An indoor robot vehicle needs a horizontal member that ties eight posts together and carries a robot arm, with a thin deck sheet lying flat on top; 60 are needed a year. From the body's centre, with x toward the rear, the posts' M10 threads lie at (−401.5, ±215), (±150, ±337.5) and (409.5, ±215) mm, while the arm's foot, 206 mm across, stands at (−240, 0) on four M10 screws at 45° on a 176 mm circle and two 8 mm pins at y = ±88, with its cables rising through a grommet for a 50 mm hole at its centre. The arm tilts its foot by up to 360 N m, the deck bears 500 N, the vehicle's mass is limited, and everything must stay within a skin measuring 869 × 737 mm inside, with 98.5 mm corners.

The foot's screws need threads, and the deck needs a flat top. A laser-cut plate of 15 mm S235 gives both: M10 gets 1.5 diameters of thread without inserts. Tilting about the foot's rim, 360 N m pulls the furthest screw with at most about 1.2 kN.

The outline is 856 × 724, which leaves 6.5 to the skin. The post screws are countersunk so that the deck lies flat over them.

Weight comes out where little load passes. Four windows of 190 × 290 behind the arm and two of 150 × 64 beside it remove about 28 kg and leave 44. Between the rear windows stand a 40 wide cross rib, near the posts at x = 150, and a 30 wide rib along the middle. No window lies under the foot. Window corners are R30, to keep stress low. The pin holes are 7.98, a press fit, so the pins stay in the plate when the arm is lifted off.

The part in build123d (millimetres):

```python
"""Top plate."""

import math
from functools import cache
from build123d import *

PITCH = {3: 0.5, 4: 0.7, 5: 0.8, 6: 1, 8: 1.25, 10: 1.5, 12: 1, 22: 1, 25: 1.5}  # coarse to M10, fine above
CLEARANCE = {3: 3.4, 4: 4.5, 5: 5.5, 6: 6.6, 8: 9, 10: 11}  # ISO 273, medium
SUNK_HEAD = 2.24  # ISO 10642: head over thread diameter
SUNK_BELOW = 0.2  # a countersunk head lies this far under the face
EDGE = 0.5  # lead-in chamfer
TIGHT = 0.02  # interference of a press fit
BODY_L, BODY_W, BODY_R = 872, 740, 100
COVER_T = 1.5
DECK_Z = 495
DECK_T = 4
HATCH_W = 430
PLATE_T = 15
TOP_INSET = 8
TOP_Z = DECK_Z - DECK_T - PLATE_T
POST = 50
MAGNET_T = 6
INNER_X, INNER_Y = BODY_L / 2 - COVER_T, BODY_W / 2 - COVER_T
DOOR_POST_X = 150
FRONT_POSTS = [(-INNER_X + POST / 2 + 8, s * HATCH_W / 2) for s in (-1, 1)]
SIDE_POSTS = [(x, s * (INNER_Y - MAGNET_T - POST / 2)) for s in (-1, 1) for x in (-DOOR_POST_X, DOOR_POST_X)]
REAR_POSTS = [(INNER_X - POST / 2, s * HATCH_W / 2) for s in (-1, 1)]
POSTS = FRONT_POSTS + SIDE_POSTS + REAR_POSTS
TOP_WINDOWS = [(x, s * 160, 190, 290) for x in (45, 275) for s in (-1, 1)] + [(-290, s * 298, 150, 64) for s in (-1, 1)]
CABLE_HOLE = 50
BASE_X = -240
FOOT_T = 26
FOOT_PCD = 176
FOOT_PIN = 8


def half_section(points, edge=EDGE):
    """The half section through (radius, height) points, for revolving; square outside corners are chamfered."""
    corners = [Vector(r, 0, z) for r, z in points]
    sense = sum(a.cross(b).Y for a, b in zip(corners, corners[1:] + corners[:1]))
    outline = []
    for before, at, after in zip(corners[-1:] + corners, corners, corners[1:] + corners[:1]):
        a, b = at - before, after - at
        if edge and at.X > 0 and a.normalized().cross(b.normalized()).Y * math.copysign(1, sense) > 0.95:
            size = min(edge, 0.4 * a.length, 0.4 * b.length)
            outline += [at - a.normalized() * size, at + b.normalized() * size]
        else:
            outline.append(at)
    return Face(Wire.make_polygon(outline))


def sink(points):
    """Cuts a hole of this section at each current location, down its z axis; it starts just above the face."""
    add(Solid.revolve(half_section([(0, EDGE), *points], 0), 360, Axis.Z), mode=Mode.SUBTRACT)


def drill_point(d, depth):
    return [(d / 2, -depth), (0, -depth - 0.3 * d)]


def drilled(d, depth):
    sink([(d / 2, EDGE), *drill_point(d, depth)])


def tapped(m, depth, blind=True):
    core = m - PITCH[m]
    sink([(m / 2, EDGE), (m / 2, -depth), *([(core / 2, -depth), *drill_point(core, depth + 3 * PITCH[m])] if blind else [(0, -depth)])])


def countersunk(m, depth):
    mouth, r = SUNK_HEAD * m / 2 + SUNK_BELOW, CLEARANCE[m] / 2
    sink([(mouth + EDGE, EDGE), (r, r - mouth), (r, -depth), (0, -depth)])


def facing(at, normal):
    return Plane(at, z_dir=normal).location


def circle_of(n, pcd, z, normal=1, start=0):
    """n places on a bolt circle, looking up (1) or down (-1)."""
    return [Rot(0, 0, start + 360 * k / n) * facing((pcd / 2, 0, z), (0, 0, normal)) for k in range(n)]


FOOT_BOLTS = circle_of(4, FOOT_PCD, FOOT_T, 1, 45)
FOOT_PINS = [(0, -FOOT_PCD / 2), (0, FOOT_PCD / 2)]


def plan(out=0):
    """The body's outline seen from above, grown by out."""
    with BuildSketch() as outline:
        RectangleRounded(BODY_L + 2 * out, BODY_W + 2 * out, BODY_R + out)
    return outline.sketch


FOOT_BOLT_AT = [(BASE_X + at.position.X, at.position.Y) for at in FOOT_BOLTS]
FOOT_PIN_AT = [(BASE_X + x, y) for x, y in FOOT_PINS]


@cache
def make_top_plate():
    top = TOP_Z + PLATE_T
    with BuildPart() as plate:
        with BuildSketch(Plane.XY.offset(TOP_Z)):
            add(plan(-TOP_INSET))
            for x, y, length, width in TOP_WINDOWS:
                with Locations((x, y)):
                    RectangleRounded(length, width, 30, mode=Mode.SUBTRACT)
            with Locations((BASE_X, 0)):
                Circle(CABLE_HOLE / 2, mode=Mode.SUBTRACT)
        extrude(amount=PLATE_T)
        with Locations([(x, y, top) for x, y in POSTS]):
            countersunk(10, PLATE_T)
        with Locations([(x, y, top) for x, y in FOOT_BOLT_AT]):
            tapped(10, PLATE_T, blind=False)
        with Locations([(x, y, top) for x, y in FOOT_PIN_AT]):
            drilled(FOOT_PIN - TIGHT, PLATE_T)
    return plate.part


result = make_top_plate()
```
